Each track's running gear hangs on the side of our firefighting robot by three of these, and I need you to design them. Measure from the hull's side face.

- At 0: flat hull face with a 24.2 mm hole. An M12 thread sits in it, 0.5 mm below the surface.
- 52.5–58.5 mm and 106.5–112.5 mm: two upright 6 mm steel plates that carry the wheels. Their holes can be cut to suit you.
- An M12 screw comes in from the outer plate's side and must reach the hull's thread.
- A sliding plate passes 18 mm from the axis between the two plates.

Worst case, with the water jet firing sideways, the front one takes 1.4 kN upward, centred 82.5 mm from the hull, so about 120 N m at the hull face. The ground's sideways grip works against that, so leave it out. It lives in mud and water. The running gear must come off as one unit. We need 600 a year.

The part holds two plates at fixed distances and presses on the hull round a 24.2 mm hole. A plain round tube section does both, so I face S235 bar to 112.5 mm and drill it 13 mm through for the M12 screw. It is welded into both plates, ends flush with the outer one and is powder coated with them. Both its end faces are masked, because powder would creep under the screw's clamp and slacken it; a thin zinc primer keeps rust off them. The hull's paint must be masked too, 34 mm across round each hole; the hull is stainless and can stay bare there.

The diameter is 32 mm. After the 0.5 mm edge break, a ring from 24.2 to 31 mm bears on the hull. To keep that ring closed under 120 N m the screw must clamp with about 19 kN, which a stainless M12 gives. Bending in the post is 120,000/3,130 = 38 MPa, so S235 is ample. The radius of 16 mm leaves 2 mm to the sliding plate.

Both ends are faced square, because the hull end sets how the whole track stands.

The part in CadQuery (millimetres):

```python
"""Carrier post."""

import cadquery as cq

TRACK_Y = 285
PLATE_T = 6
CARRIER_IN = 24
POST_D = 32
POST_BORE = 13
HULL_Y = 202.5

edge = 0.5
length = TRACK_Y + CARRIER_IN + PLATE_T - HULL_Y

result = (
    cq.Workplane("XY")
    .circle(POST_D / 2)
    .circle(POST_BORE / 2)
    .extrude(length)
    .faces("|Z")
    .edges()
    .chamfer(edge)
)
```
